We need a stud that ends the swing of an exoskeleton's hip, 200 a year.

It stands on a 5 mm bracket plate, 18.5 mm from the hip axis, in a round seat of 13 mm diameter and 1.5 mm depth. An M4 countersunk screw holds it from behind. Heights count from the plate's outer face.

The thigh link, 6 mm thick, lies between 8 and 14 mm. Its arc slot is 10.4 mm wide, and the slot's ends strike the stud with 15 N m about the hip axis. Over the slot, a ring on the link has a relief whose roof is at 23.8 mm. Link and ring tilt together by up to 15 degrees any way, about a point on the hip axis at 12.5 mm. The stud must stay in the slot throughout and never touch the roof. It works dry, with grit about.

Tilt sets the length. At 15 degrees the link's underside rises to about 13.7 mm at the stud's far edge, and the other way the roof comes down to about 18.4. A top at 17.5 mm keeps over 3 mm in the slot and clears the roof by 0.9. With the seat, the stud is 19 mm long.

The blow is 15 / 0.0185 = 811 N. A tilted link can strike near the stud's top, 16 mm above the foot. The 7 mm shank, hollowed by the M4 thread, then sees 811 × 16 / 30.1 = 430 MPa at its root. Stainless 420, turned and hardened, carries that easily and resists wear from the slot. A 1 mm fillet eases the root.

The foot is 12.9 mm across and 2.5 mm high. Its underside, bevelled by 0.3 mm, bears out to a radius of 6.15 mm, which limits the screw's pull to 811 × 18.5 / 6.15, about 2.4 kN. The thread is 8 mm deep, and the top edge is chamfered by 0.4 mm.

The model, in CadQuery:

```python
"""Hip stop. Z = 0 is the foot's underside, 1.5 mm below the plate's outer face, and Z points to the stud's top.

HIP_STOP_TOP and BRACKET_Z count from the thigh link's outer face, 14 mm above the plate's.
"""

import cadquery as cq

HIP_T = 6
HIP_GAP = 8  # room for the thigh link to tilt
BRACKET_Z = -HIP_T - HIP_GAP
PITCH = {3: 0.5, 4: 0.7, 5: 0.8}
HIP_PILOT = 1.5
HIP_STOP_D = 7
HIP_STOP_TOP = 3.5
HIP_STOP_FOOT, HIP_STOP_THREAD = (13, 2.5), (8, 9.5)

HIP_STOP_LENGTH, HIP_STOP_FOOT_R = HIP_STOP_TOP - BRACKET_Z + HIP_PILOT, HIP_STOP_FOOT[0] / 2 - 0.05

stud = (
    cq.Workplane("XZ")
    .moveTo(0, 0)
    .lineTo(HIP_STOP_FOOT_R - 0.3, 0)
    .lineTo(HIP_STOP_FOOT_R, 0.3)
    .lineTo(HIP_STOP_FOOT_R, HIP_STOP_FOOT[1])
    .lineTo(HIP_STOP_D / 2 + 1, HIP_STOP_FOOT[1])
    .tangentArcPoint((HIP_STOP_D / 2, HIP_STOP_FOOT[1] + 1), relative=False)
    .lineTo(HIP_STOP_D / 2, HIP_STOP_LENGTH - 0.4)
    .lineTo(HIP_STOP_D / 2 - 0.4, HIP_STOP_LENGTH)
    .lineTo(0, HIP_STOP_LENGTH)
    .close()
    .revolve(360, (0, 0, 0), (0, 1, 0))
    .faces("<Z")
    .workplane(origin=(0, 0, 0))
    .cboreHole(4 - PITCH[4], 4, *HIP_STOP_THREAD)
)

result = stud
```
